A laser spot reflected from the wafer shows an ellipsometer how far the sample is tilted. This small mount holds the position detector that reads the spot.

The detector's case is 16 × 16 × 4 mm, with leads at the middle of its back. It must sit square, its front 12 mm ahead of the block that carries the mount. That block offers a flat face with two M3 threads 14.5 mm left and right of the detector's centre. A nylon bush, 5.96 mm in diameter, comes out of the block on the same centre, ends 7 mm in front of it and takes the leads.

All this lies in a notch of an 18 mm plate. The notch is 44 mm wide, its roof is 13 mm above the centre, and it is open below. Nothing may stand in front of the detector, and stray reflections are unwelcome. The load is the detector's 2 g. We make 30 instruments a year with one mount each.

The mount has to set the detector's distance and keep it square. A plate 40 × 20 × 9 mm does this, milled from 6061-T6 and anodised black to keep reflections down. It leaves 2 mm on each side in the notch.

A recess 1 mm deep takes the case, so the detector's front lies at 9 - 1 + 4 = 12 mm. The recess is 16.2 mm wide, 0.2 mm more than the case, and its two walls square the detector. It runs the full height of the plate, so the case can still be slid up or down before it is glued.

The M3 screws sit beside the recess. Their heads are sunk 3.5 mm, below the front face, so they don't stand in the light, and 5.5 mm of metal remains under them. A 6 mm hole through the middle fits over the 5.96 mm nylon bush, which ends 1 mm short of the detector's back.

The part in OpenSCAD (millimetres):

```openscad
/* Detector mount, lying on its back: z = 0 is the face on the block, in line with the detector's centre; z points forward and y up. */

$fn = 96;
eps = 0.01;

SIDES = [-1, 1];
CLEARANCE = 3.4;
COUNTERBORE = 6.5;

DETECTOR_PLATE = [40, 20, 9];
DETECTOR_CHIP = [16, 4];
DETECTOR_SINK = 1;
DETECTOR_BUSH_HOLE = 6;

width = DETECTOR_PLATE[0];
height = DETECTOR_PLATE[1];
thick = DETECTOR_PLATE[2];

grip = 5.5;  // from the head's seat to the start of the female thread
sunk = thick - grip;  // depth of the counterbore

// A box that stands on z = 0, its upright edges rounded by r.
module block(x, y, z, r) {
    linear_extrude(z)
        offset(r)
            square([x - 2 * r, y - 2 * r], center = true);
}

// Clearance hole with counterbore, from the head's seat at z = 0.
module clear() {
    translate([0, 0, -grip - eps])
        cylinder(d = CLEARANCE, h = grip + 2 * eps);
    cylinder(d = COUNTERBORE, h = sunk + eps);
}

difference() {
    block(width, height, thick, r = 3);

    translate([-(DETECTOR_CHIP[0] + 0.2) / 2, -height / 2 - eps, thick - DETECTOR_SINK])
        cube([DETECTOR_CHIP[0] + 0.2, height + 2 * eps, DETECTOR_SINK + eps]);

    translate([0, 0, -eps])
        cylinder(d = DETECTOR_BUSH_HOLE, h = thick + 2 * eps);

    for (side = SIDES)
        translate([side * 14.5, 0, grip])
            clear();
}
```
